A bronze block sits between the cheeks of a welded steel fork in an outdoor linkage. The fork rocks on the block by a few degrees, about a cross axis; this part is the pivot on each side.

Distances are from the block's centre, along the cross axis:

- Block: side face at 20. It has a Ø12 cross bore, and an upright Ø16 bore through its centre that must stay clear.
- Fork cheek: from 20.3 to 25.3, with a Ø12.3 hole. The fork is already welded when the block goes in.
- A Ø4 spring pin crosses the block at 14 and must secure the pivot.
- Load: 405 N on each pivot, square to its axis.
- Rain, frost, no regular greasing.
- 600 a year.

The fork is closed before the block goes in, so the pivots cannot be part of the block: each has to enter from outside, through the cheek. That makes it a plain round pin, turned from 304 stainless bar, which does not rust fast in the cheek.

It is 18 mm long. The inner end stops 8.5 mm from the centre, half a millimetre clear of the upright bore. The outer end reaches 26.5, so the cheek runs on its full 5 mm with 1.2 to spare. The diameter is 12.025, a light press in the block and a loose fit in the cheek's 12.3. A Ø4 cross hole 5.5 mm from the inner end meets the spring pin, so the pivot does not depend on the press fit.

The load is mild: 405 N on 12 x 5 mm is 7 MPa of bearing pressure. Chamfers of 0.8 mm lead the pin into its bore.

CAD program (build123d, mm):

```python
"""Trunnion: the pivot on each side of the block. z = 0 is its inner end, 8.5 from the block's centre; z runs outward along the cross axis."""

from build123d import *

RING_EDGE = 0.8
LIGHT_PRESS = 0.025
TRUNNION_D = 12
TRUNNION_L = 18
TRUNNION_AT, TRUNNION_PIN_D, TRUNNION_PIN_AT = 8.5, 4, 14  # "AT": from the block's centre; a spring pin keeps each trunnion in
ON_FLOOR = (Align.CENTER, Align.CENTER, Align.MIN)


def ends_of(builder, axis=Axis.Z):
    """The edges of the two end faces."""
    groups = builder.edges().group_by(axis)
    return groups[0] + groups[-1]


def tube(d, bore, length, edge=0):
    with BuildPart() as p:
        Cylinder(d / 2, length, align=ON_FLOOR)
        if bore:
            Hole(bore / 2)
        if edge:
            chamfer(ends_of(p), edge)
    return p.part


with BuildPart() as p:
    add(tube(TRUNNION_D + LIGHT_PRESS, 0, TRUNNION_L, RING_EDGE))
    with Locations((0, 0, TRUNNION_PIN_AT - TRUNNION_AT)):
        Cylinder(TRUNNION_PIN_D / 2, 2 * TRUNNION_D, rotation=(90, 0, 0), mode=Mode.SUBTRACT)

result = p.part
```
